Coolant jets strike the middle of a finned copper plate, and this piece makes the coolant run along the fins instead of escaping over them. Measured from the centre of the copper face, the fins fill 39 mm across by 52.2 along and stand 2.4 high, running across. The jets fall in a band 5.1 x 49.7 mm from a thin steel sheet, whose underside at height 3.8 rests on this piece. A rib 1 mm wide comes down to 3.4, along x = ±12 and y = ±27.2 and round the rear left leg, and must seal against 0.2 bar. The coolant leaves upward on both sides, inside x = ±18.8. The pocket's walls are at x = ±20.3 and y = ±31.3, with a leg through (-4.2, 31.3), (-14.2, 41.8) and (-20.3, 41.8), and another half a turn round. Hot water with glycol surrounds it; 20,000 a year.

The rib needs something soft to bite into, and the fins need a cover that touches their tips. One mat of EPDM, 50 Shore A, does both and suits glycol. It is compression moulded, with the flash round the edge of its top.

Over the fins the mat is 1.4 mm thick, and the rib sinks 0.4 mm into it. Beyond the last fins it is the full 3.8 mm, so its ends stand on the copper and block the way round the field. The recess is 52.8 mm long, 0.3 more than the fins at each end.

A window of 7 x 51.4 mm lets the jets through. On each side a notch 46 mm long starts at x = 18, which bares the last 1.5 mm of the fins, and there the coolant rises. The outline keeps 0.15 mm from the pocket's walls.

The model, in FreeCAD:

```python
"""Inner seal. It covers the fins, so that the coolant runs their length to the notch on each side; its thick ends stand on the copper. Here z = 0 is the mat's top, 3.8 mm above the copper face."""

import math

import FreeCAD as App
import Part
from FreeCAD import Vector

WIDTH = 92
FIN_W = 0.2
FIN_PITCH = 0.4
FIN_H = 2.4
FIN_COUNT = 131
FIELD_L = FIN_PITCH * (FIN_COUNT - 1) + FIN_W
SEAL_X, SEAL_Y, LEG_Y = 23, 34, 44.5
SEAL_LINE = [(s * x, s * y, r) for s in (1, -1) for x, y, r in ((SEAL_X, SEAL_Y, 4), (-3, SEAL_Y, 6), (-13, LEG_Y, 6), (-SEAL_X, LEG_Y, 4))]
GROOVE_W = 2.9
LIP = 1.25
POCKET_INSET = GROOVE_W / 2 + LIP
MAT_T, MAT_W, MAT_PLAY, WINDOW_W, RETURN_L = 1.4, 36, 0.15, 7, 46
MAT_H = FIN_H + MAT_T


def outline(corners, grow=0):
    """A polygon of corners (x, y, radius), grown outward."""
    points = [Vector(x, y, 0) for x, y, r in corners]
    arcs = []
    for i, (x, y, r) in enumerate(corners):
        p = points[i]
        u = (points[i - 1] - p).normalize()
        v = (points[(i + 1) % len(points)] - p).normalize()
        half = u.getAngle(v) / 2
        t = r / math.tan(half)
        middle = p + (u + v).normalize() * (r / math.sin(half) - r)
        arcs.append((p + u * t, middle, p + v * t))
    edges = []
    for i, (start, middle, end) in enumerate(arcs):
        edges.append(Part.LineSegment(arcs[i - 1][2], start).toShape())
        edges.append(Part.Arc(start, middle, end).toShape())
    face = Part.Face(Part.Wire(edges))
    return face.makeOffset2D(grow) if grow else face


def opening(x, width, length):
    """A cutter through the mat, centred on (x, 0), with its upright edges rounded."""
    box = Part.makeBox(width, length, MAT_H, Vector(x - width / 2, -length / 2, -MAT_H))
    upright = [e for e in box.Edges if abs(e.tangentAt(e.FirstParameter).z) > 0.9]
    return box.makeFillet(1, upright)


window = opening(0, WINDOW_W, FIELD_L - 2 * FIN_PITCH)
returns = [opening(s * (MAT_W + WINDOW_W) / 2, WINDOW_W, RETURN_L) for s in (-1, 1)]
fins_l = FIELD_L + 4 * MAT_PLAY
fins = Part.makeBox(WIDTH, fins_l, FIN_H, Vector(-WIDTH / 2, -fins_l / 2, -MAT_H))

result = outline(SEAL_LINE, -POCKET_INSET - MAT_PLAY).extrude(Vector(0, 0, -MAT_H))
for cutter in [window] + returns + [fins]:
    result = result.cut(cutter)
result = result.removeSplitter()
Part.show(result)
```
